The idler gear of a rover's suspension differential needs an upright pin to turn on. Heights are from the top face of the stand that carries it.
- The stand has a Ø15 bore, 12 mm deep, with an M6 thread below it.
- A shim, 15 × 22 × 0.5 mm, lies on the stand and sets the pin's height.
- The steel gear has a plain Ø20 bore and reaches from 0.6 to 32.6 mm. It needs about 0.2 mm of end play.
- The gear swings slowly by ±17°, often under load.
- Worst load: 6.3 kN sideways, 4 mm up, and 1.6 kN of thrust that lifts the gear off the stand.
- The pin must not turn or loosen, yet must come out for a change of shim.
- One a year.

Slow swinging under high load suits a plain bearing. Phosphor bronze runs well against the steel gear, so the pin itself is the bearing and no bush is needed.

A Ø15 pilot, 12 mm long, passes the shim and reaches 11.5 mm into the stand's bore. Above it the shank steps out to Ø19.95, and this step stands on the shim. The shank is 32.2 mm long, 0.2 more than the gear. A Ø28 × 4 mm head takes the thrust: 1.6 kN on the ring beside the bore is about 6 MPa.

A Ø6.6 hole runs right through for one long M6 screw, which clamps the step down and lets the pin come out.

The hollow pilot is the weakest section. At the stand's face 6.3 kN × 4 mm = 25 N m, on 319 mm³, gives 79 MPa, which the bronze bears.

All diameters share one axis, so the pin is turned from bar and its head faced afterwards.

The part in FreeCAD (millimetres):

```python
"""Idler pin. Its step, at z = 0, stands on the shims; its head takes the idler's thrust."""

import FreeCAD as App
import Part
from FreeCAD import Vector

LEAD_IN = 0.5
SLIP = 0.05  # play of the gear on the shank, taken off the shank
CLEAR = {2: 2.4, 3: 3.4, 4: 4.5, 5: 5.5, 6: 6.6, 8: 9}
BEARING = {"6804": (20, 32, 7), "6808": (40, 52, 7)}  # ISO 15 bore, outside, width
EASY = -0.02
JOURNAL_D = BEARING["6804"][0]
GEAR_FRONT = 22
GEAR_BACK = 54
PIN_PILOT, PIN_SEAT, PIN_HEAD = 15, 12, 4  # the idler's pin


def section(points):
    """Half the section (r, z) of a turned piece; a third number chamfers that corner."""
    corners = [Vector(p[0], 0, p[1]) for p in points]
    outline = []
    for i, p in enumerate(points):
        corner = corners[i]
        if len(p) > 2:
            for neighbour in (corners[i - 1], corners[(i + 1) % len(corners)]):
                direction = (neighbour - corner).normalize()
                outline.append(corner + direction * p[2])
        else:
            outline.append(corner)
    return Part.Face(Part.makePolygon(outline + outline[:1]))


IDLER_PIN_L = GEAR_BACK - GEAR_FRONT + 0.2

pilot, shank, head = (PIN_PILOT + EASY) / 2, (JOURNAL_D - SLIP) / 2, JOURNAL_D / 2 + 4
pin = section([(CLEAR[6] / 2, -PIN_SEAT), (pilot, -PIN_SEAT, LEAD_IN), (pilot, 0), (shank, 0, LEAD_IN), (shank, IDLER_PIN_L), (head, IDLER_PIN_L),
               (head, IDLER_PIN_L + PIN_HEAD, LEAD_IN), (CLEAR[6] / 2, IDLER_PIN_L + PIN_HEAD)]).revolve(Vector(0, 0, 0), Vector(0, 0, 1), 360)

result = pin
Part.show(result)
```
